Two instruments stand on L brackets above a tilting platform, and the brackets' feet reach out further than the platform is flat. Design the piece between them.

Measure from the platform's centre, x fore and aft, y across. The platform is 104 long in x and flat to y ±72.5; beyond that it bends down. It has M5 threads at (±35, ±52). Each bracket's foot has matching 5.5 mm holes and runs from y 40 to its heel at 95, on either side. The same screws go through everything.

Allow 2.5 kg for the heavier instrument, with its centre 83 above the feet. Jolts reach 3 g sideways. All of it swings with the tilt drive, so weight matters. It is used outdoors, and 50 are needed each year.

The feet need support out to their heels, so a flat plate of 104 × 190 mm bridges the platform's bends and ends flush with the brackets at y ±95. It is laser cut from 6 mm 6061, drilled in a jig and anodised black.

A 3 g jolt on 2.5 kg gives 74 N × 83 mm = 6.1 N m. Between the screws at 52 and the start of the heel's bend at 88 that becomes 170 N, on a 15.5 mm overhang. The plate sees about 4 MPa there.

So there is metal to spare in the middle, and a 44 × 120 mm window takes out 85 g, about a quarter of the plate. It still leaves 10 mm between its edge and the screw holes. Four 5.5 mm holes pass the M5 screws straight into the platform.

CAD program (CadQuery, mm):

```python
"""Adapter plate."""

import cadquery as cq

PLATE = 6
PLATFORM_L = 104
LOAD_SCREW = (35, 52)
HANGER_Y = 95
CLEARANCE = {3: 3.4, 4: 4.5, 5: 5.5, 6: 6.6, 8: 9}

window = (
    cq.Workplane("XY")
    .box(44, 120, PLATE, centered=(True, True, False))
    .edges("|Z")
    .fillet(10)
)

plate = (
    cq.Workplane("XY")
    .box(PLATFORM_L, 2 * HANGER_Y, PLATE, centered=(True, True, False))
    .edges("|Z")
    .fillet(4)
    .cut(window)
    .faces(">Z")
    .workplane(origin=(0, 0, PLATE))
    .rect(2 * LOAD_SCREW[0], 2 * LOAD_SCREW[1], forConstruction=True)
    .vertices()
    .hole(CLEARANCE[5])
)

result = plate
```
